A rigid shell behind the patient's thigh transmits an exoskeleton's push. Something soft must lie between the two, and come out for washing.

Datum: the cuff's centre; x forward, y across, z up the thigh, away from the knee.

- Shell: 3 mm thick, back's outer face at x −76, flat to y ±35, then 45° wings 30 mm long; height z ±60
- Toward the knee the shell's back ends at z −22, and the wings' edges slant from there to z −49
- On the shell's inner face stand four screw heads, 9.5 mm wide and 2.75 mm high, at y ±18, z 33 and 47; and on each wing two rivet heads, 7 mm wide and 2.4 mm high, 20 mm along it from the back, at z 48 and −20
- Beyond the wings only straps run on, at y ±88, to the front; their own pads begin at x 0
- Clear width for the thigh: at least 150 mm
- 450 N backward from the thigh
- Worn over clothes
- 200 a year

Foam 8 mm thick leaves 2 × (88 − 3 − 8) = 154 mm for the thigh. Only the shell backs it against the push, as the straps beyond the wings give way. Seen from the front, that is at least 108 × 76 mm, which spreads 450 N to about 55 kPa; comfort at that pressure is to be tested.

The liner doesn't stop with the shell. It follows the wings and goes on along both sides to x −1, so that the thigh never touches a strap or the sheet's edge, and it meets the front pads with a 1 mm gap. Its height is 114 mm, which keeps it 3 mm inside the shell's edges. On the knee side it has the same cut-away: the back ends at z −19 and the edge then slants out along the wings, so it adds nothing where the bent knee needs room.

It is a single strip, cut flat by laser and formed warm to the cuff's curve. Hook-and-loop tape holds it, so it pulls out for washing.

Into a smooth back, the shell's screw heads would press 2.75 mm and its rivet heads 2.4 mm, which makes hard spots under the thigh. So the back has a dimple 12 mm wide and 3 mm deep for each of the eight heads, pressed in while the strip is formed warm; 5 mm of foam covers the heads. At that width, 2 mm of full foam remains between the screws' dimples, and between the lower rivets' dimples and the slanted edge.

Unloaded, the foam clears the heads by at least 0.25 mm; under the push it comes to rest on them, so the comfort test must cover these spots too. Even if the dimples' 905 mm² bore nothing, the rest would carry the 450 N at no more than 62 kPa.

The part in CadQuery (millimetres):

```python
"""Thigh liner."""

import math
import cadquery as cq

THIGH_CUFF = dict(half=88, back=35, rear=-76, high=120, straps=68)
THIGH_CUFF["screws"] = [(x, y) for y in (33, 47) for x in (-18, 18)]
SHELL_T = 3
PAD_T = 8
LINER_X = -1
WING_RIVET = 20
WING_ROOT = 9
SIDE_BEND = 44
CUT_BACK = 38
CUT_RUN = 30
STRAP_RISE = 14
DIMPLE_D, DIMPLE_DEPTH = 12, 3  # for the heads of the shell's screws and rivets


def wing(cuff, side):
    """The outside of a wing: X runs along it from the back, and Y along the limb."""
    return cq.Plane(origin=(cuff["rear"], side * cuff["back"], 0), xDir=(1, side, 0), normal=(side, -1, 0))


def inside(cuff, depth, half):
    """All that lies deeper than this below the shell's outside."""
    shift = depth * math.tan(math.pi / 8)
    rear = (cuff["rear"] + depth, cuff["back"] - shift)
    side = (cuff["rear"] + cuff["half"] - cuff["back"] + shift, cuff["half"] - depth)
    points = [rear, side, (LINER_X, side[1])]
    rear_bend = SHELL_T + 2 * PAD_T
    return (
        cq.Workplane("XY", origin=(0, 0, -half))
        .polyline(points + [(x, -y) for x, y in points[::-1]])
        .close()
        .extrude(2 * half)
        .edges("|Z")
        .edges(">>X[1]")
        .fillet(SIDE_BEND - depth)
        .edges("|Z and <X")
        .fillet(rear_bend - depth)
    )


def cut_back(cuff, half, body):
    """Takes the edge nearest the knee off a back, and slants its wings."""

    def edge(along):
        return along, CUT_BACK - half - max(along - WING_ROOT, 0) * CUT_BACK / CUT_RUN

    body = body.cut(
        cq.Workplane("XY")
        .box(21, 2 * (cuff["back"] - 6), CUT_BACK + 1, centered=(False, True, False))
        .translate((cuff["rear"] - 1, 0, -half - 1))
    )
    for side in (-1, 1):
        plane = wing(cuff, side)
        root = plane.toWorldCoords((*edge(WING_ROOT), 0)).toTuple()
        waste = (
            cq.Workplane(plane)
            .workplane(offset=-14)
            .polyline([edge(-12), edge(WING_ROOT), edge(WING_ROOT + CUT_RUN + 1), (-12, -2 * half)])
            .close()
            .extrude(28)
            .edges(cq.selectors.NearestToPointSelector(root))
            .fillet(3)
        )
        body = body.cut(waste)
    return body


def cuff_liner(cuff):
    half = cuff["high"] / 2 - 3
    deep = SHELL_T + DIMPLE_DEPTH  # the dimples' floor, from the shell's outside
    body = inside(cuff, SHELL_T, half).cut(inside(cuff, SHELL_T + PAD_T, half))
    body = cut_back(cuff, half, body)
    body = body.cut(
        cq.Workplane("YZ", origin=(cuff["rear"], 0, 0))
        .pushPoints(cuff["screws"])
        .circle(DIMPLE_D / 2)
        .extrude(deep)
    )
    for side in (-1, 1):
        body = body.cut(
            cq.Workplane(wing(cuff, side))
            .workplane(offset=-deep)
            .pushPoints([(WING_RIVET, STRAP_RISE + way * cuff["straps"] / 2) for way in (-1, 1)])
            .circle(DIMPLE_D / 2)
            .extrude(2 * deep)
        )
    return body


result = cuff_liner(THIGH_CUFF)
```
